Rear end of a camera canister on a manipulator arm that works 100 m under water. Datum: the joint with the canister's front part; distances run back.
- The front part is an aluminium tube, 34 mm across, with a spigot 31.9 mm across and 4 mm long. It is welded on.
- A 10 mm aluminium tube carries the canister, and a second leads to a lamp. Both are welded to the side and notched to suit, and their centre lines meet the canister's axis 9 mm back. The lamp's 2 mm lead passes through the second, which stands square to the axis. The carrying tube leans: from the cup it runs 8° rearward on one of the arm's two canisters, and 16° forward on the other.
- On the axis at the rear sits a cable connector with an M12 × 1.5 shank, 8 mm long. It seals on a flat face under its 21 mm flange.
- 1 MPa outside, sea water, blows.
- The arm lifts this part, so grams count.
- 240 a year.

Because the arm lifts it and its neighbours are aluminium, I turn the cup from 6061 bar.

The cup is 35 mm outside and 18 mm deep, with a 32 mm bore that takes the 31.9 mm spigot. The lamp's tube then meets it at half its depth. Where the carrying tube leans forward, its end is centred 9 − 17.5 × tan 16° = 4 mm from the joint and reaches 5 mm to each side, so it laps about 1 mm over the joint. The front part must therefore be welded on all round first, and its seam dressed flush with the cup there, before that tube is welded. Its 1.5 mm wall carries 35/(2 × 1.5) = 12 MPa. The floor is 2.5 mm thick, since it bears the end pressure.

Welding heat would spoil a seal face on the cup itself. So the connector sits on a neck, 20 mm behind the floor's outside and well away from the welds. The neck is 19 mm across and ends in a 24 mm flange, 5 mm thick, which gives the 21 mm connector a full seat. The M12 thread runs 10 mm deep for an 8 mm shank; beyond it a 10.5 mm bore lets the leads through.

One 6 mm hole in the side feeds the lamp's lead into its tube.

The model, in build123d:

```python
"""Camera cup. z = 0 is the floor's outside and z points forward; the joint with the front part is at z = CUP_L."""

import math
from build123d import *

CUP_D = 35
CUP_L = 18
CUP_NECK = 20
X = Vector(1, 0, 0)
Z = Vector(0, 0, 1)
DOWN = (Align.CENTER, Align.CENTER, Align.MAX)


def sin(a):
    return math.sin(math.radians(a))


def cos(a):
    return math.cos(math.radians(a))


def tan(a):
    return math.tan(math.radians(a))


def at(origin, z=Z, x=None):
    """A place by its origin, its z axis and, roughly, its x axis."""
    z = Vector(z).normalized()
    x = Vector(x) if x is not None else X if abs(z.X) < 0.9 else Z
    return Location(Plane(Vector(origin), x_dir=x - z * x.dot(z), z_dir=z))


def radial(angle, d, z):
    """On the outside of a round of diameter d, looking outward."""
    return at((d / 2 * cos(angle), d / 2 * sin(angle), z), (cos(angle), sin(angle), 0), Z)


def outline(points, plane=Plane.XY):
    """A face through (a, b) corners. A third value chamfers the corner, or rounds it if negative; a lone number makes the next side an arc, anticlockwise if positive."""
    corners = [p for p in points if isinstance(p, tuple)]
    bows = {sum(isinstance(q, tuple) for q in points[:k]) - 1: p for k, p in enumerate(points) if not isinstance(p, tuple)}
    flat, ends, edges = [Vector(p[0], p[1]) for p in corners], [], []
    for k, (p, corner) in enumerate(zip(flat, corners)):
        size = corner[2] if len(corner) > 2 else 0
        back, on = (flat[k - 1] - p).normalized(), (flat[(k + 1) % len(flat)] - p).normalized()
        half = back.get_angle(on) / 2
        cut = size if size >= 0 else -size / tan(half)
        ends.append((p + back * cut, p + on * cut))
        if size:
            edges.append(Edge.make_line(*ends[-1]) if size > 0 else Edge.make_three_point_arc(ends[-1][0], p - (back + on).normalized() * size * (1 / sin(half) - 1), ends[-1][1]))
    for k in range(len(flat)):
        a, b, r = ends[k][1], ends[(k + 1) % len(flat)][0], bows.get(k)
        if r:
            rise = math.copysign(abs(r) - math.sqrt(max(r * r - (b - a).length ** 2 / 4, 0)), r)
            edges.append(Edge.make_three_point_arc(a, (a + b) / 2 + (b - a).normalized().cross(Z) * rise, b))
        elif (b - a).length > 1e-6:
            edges.append(Edge.make_line(a, b))
    return plane * Face(Wire(edges))


def half_section(*points):
    """The section of a turned piece, from (diameter, z) corners."""
    return outline([(p[0] / 2, *p[1:]) if isinstance(p, tuple) else p for p in points], Plane.XZ)


def drilled(places, d, depth):
    with Locations(*places):
        Cylinder(d / 2, depth, align=DOWN, mode=Mode.SUBTRACT)


with BuildPart() as piece:
    revolve(half_section((12, -CUP_NECK), (24, -CUP_NECK, 0.5), (24, 5 - CUP_NECK), (19, 5 - CUP_NECK), (19, 0), (CUP_D, 0, 1.2), (CUP_D, CUP_L), (CUP_D - 3, CUP_L), (CUP_D - 3, 2.5), (10.5, 2.5), (10.5, 10 - CUP_NECK), (12, 10 - CUP_NECK)), Axis.Z)
    drilled([radial(0, CUP_D, CUP_L / 2)], 6, 5)

result = piece.part
```
